Carts are pulled by a pin that drops into a socket at the centre of our vehicle's deck. Please design the member that holds this socket.

It bridges two upright 6 mm steel webs whose outer faces are 244 mm apart; their top edges may be notched. The deck lies directly on it and on the webs, so its top must be level with theirs. Two M6 deck screws come down on the cross centre line, 85 mm either side of the middle.

The socket screws in from above with an M24 × 1.5 thread, and the first 3 mm under its head are undercut. The pull is 900 N, forward or back, 6 mm above the member's top. The deck carries loads of up to 3000 N. Cables and motors lie below: stay within 25 mm of depth and 100 mm along the vehicle. 150 a year.

The thread and the deck's load decide the thickness here. After the socket's 3 mm undercut, a 10 mm plate leaves 7 mm of engagement, nearly five turns. A 6 mm plate would leave only two.

Against the pull, strength is ample. Pulled in its own plane, the 80 mm wide plate carries about 900 × 238/4 = 54 N m between the webs. Across the 24 mm hole that makes 5 MPa. The pull acts 11 mm above mid-thickness, which adds a twist of only 10 N m.

The deck's load asks far more. At worst all 3000 N bear on the middle and bend the plate downward with 3000 × 238/4 = 179 N m. Across the hole, 56 mm of width and 10 mm of thickness give 56 × 10²/6 = 933 mm³, so that makes 191 MPa. S235 yields at 235 MPa: 10 mm holds, even without the deck's help, but 6 mm would not.

So it is a plain rectangle, 80 × 244 × 10 mm, laser-cut from S235 and tapped M24 × 1.5 in the middle and M6 at ±85. It drops into notches in both webs and is welded there. Its ends finish level with the webs' outer faces, so nothing stands out beside the spine.

CAD program (build123d, mm):

```python
"""Tow beam."""

from build123d import *

SPINE = 122  # half the width of the deck's spine
HEAVY = 10  # the beam's thickness
BEAM_SCREWS = (-85, 85)
BEAM_W = 80
TOW_D = 24
CUT = Mode.SUBTRACT


def discs(points, diameter):
    with BuildSketch() as holes:
        with Locations(*points):
            Circle(diameter / 2)
    return holes.sketch


with BuildPart() as beam:
    with BuildSketch():
        Rectangle(BEAM_W, 2 * SPINE)
        Circle(TOW_D / 2, mode=CUT)
        add(discs([(0, y) for y in BEAM_SCREWS], 6), mode=CUT)
    extrude(amount=HEAVY)

result = beam.part
```
